The forming piece of a hand flaring tool: it is pushed into the end of a soft copper tube and opens it to a 45° flare.

- Tubes are 12.7 to 19.05 mm outside, with walls up to 1 mm. The largest flare has an inner lip 22.9 mm across.
- It hangs from a collar. Down from the collar's 18.5 mm shoulder, its outer edge chamfered 0.5 mm, come a spigot 14 mm across and 3 mm long, then an M8 x 1 stud that ends at 13 mm. The stud's last 7 mm is threaded.
- Thrust: 4 kN, through the shoulder.
- It moves in a frame opening 32 mm wide.
- The working face must stay smooth against copper for years in damp vans.
- The fitter changes it by hand.
- 5,000 a year.

A 45° flare needs a cone of 90° included. The body is 23.5 mm across, so the working face reaches 0.3 mm past the largest lip all round. The tip is blunted to 1 mm, which still enters every tube.

The socket is 14.1 mm across and 3.3 mm deep: it centres on the spigot without bottoming, so the top face meets the shoulder. About 61 mm² touches there, and 4000/61 gives about 66 MPa.

The thread runs to 15.5 mm and the drill to 17 mm, so the tap's lead ends beyond the stud. The thinnest wall, between the drilled hole and the working face, is then 2.3 mm.

Copper picks up on soft or rough steel. The cone is turned from 42CrMo4, hardened, ground on its working face and chromed. A knurled band 5.5 mm high gives the fingers their grip.

CAD program (CadQuery, mm):

```python
"""Cone."""

from math import radians, tan
import cadquery as cq

CHAMFER = 0.5
DRILL_POINT = 118
POINT = 1 / tan(radians(DRILL_POINT / 2))  # a drill's point, as a share of its radius
SPIGOT_D, SPIGOT_L = 14, 3  # centres the cone
STUD_D = 8
STUD_PITCH = 1
STUD_L = 13
CONE_D, CONE_BODY, CONE_KNURL = 23.5, 12, 5.5
CONE_TIP_D = 1
CONE_H = CONE_BODY + (CONE_D - CONE_TIP_D) / 2
SOCKET_D, SOCKET_DEPTH = SPIGOT_D + 0.1, SPIGOT_L + 0.3
CONE_TAPPED, CONE_DRILLED = STUD_L + 2.5, STUD_L + 4  # the tap's lead ends past the stud
BAND, FLUTE_D, FLUTE_DEPTH = 0.25, 1.5, 0.2
CONE_FLUTES = 60


def knurl(d, top, length, count):
    """The flutes of a cut straight knurl on a band of diameter d."""
    flute = cq.Workplane(origin=(0, 0, top)).circle(FLUTE_D / 2).extrude(-(length + 2 * FLUTE_DEPTH)).val()
    return (
        cq.Workplane()
        .polarArray(d / 2 - FLUTE_DEPTH + FLUTE_D / 2, 0, 360, count)
        .eachpoint(lambda loc: flute.moved(loc))
        .combine()
    )


def make_cone():
    r, socket, tap, core = CONE_D / 2, SOCKET_D / 2, STUD_D / 2, (STUD_D - STUD_PITCH) / 2
    cone = (
        cq.Workplane("XZ")
        .moveTo(0, -CONE_H)
        .lineTo(CONE_TIP_D / 2, -CONE_H)
        .lineTo(r, -CONE_BODY)
        .lineTo(r, -CONE_KNURL - BAND)
        .lineTo(r + BAND, -CONE_KNURL)
        .lineTo(r + BAND, -CHAMFER)
        .lineTo(r + BAND - CHAMFER, 0)
        .lineTo(socket + CHAMFER, 0)
        .lineTo(socket, -CHAMFER)
        .lineTo(socket, -SOCKET_DEPTH + CHAMFER)
        .tangentArcPoint((-CHAMFER, -CHAMFER), relative=True)
        .lineTo(tap + BAND, -SOCKET_DEPTH)
        .lineTo(tap, -SOCKET_DEPTH - BAND)
        .lineTo(tap, -CONE_TAPPED)
        .lineTo(core, -CONE_TAPPED)
        .lineTo(core, -CONE_DRILLED)
        .lineTo(0, -CONE_DRILLED - core * POINT)
        .close()
        .revolve(360, (0, 0, 0), (0, 1, 0))
    )
    return cone.cut(knurl(CONE_D + 2 * BAND, 0, CONE_KNURL, CONE_FLUTES))


result = make_cone()
```
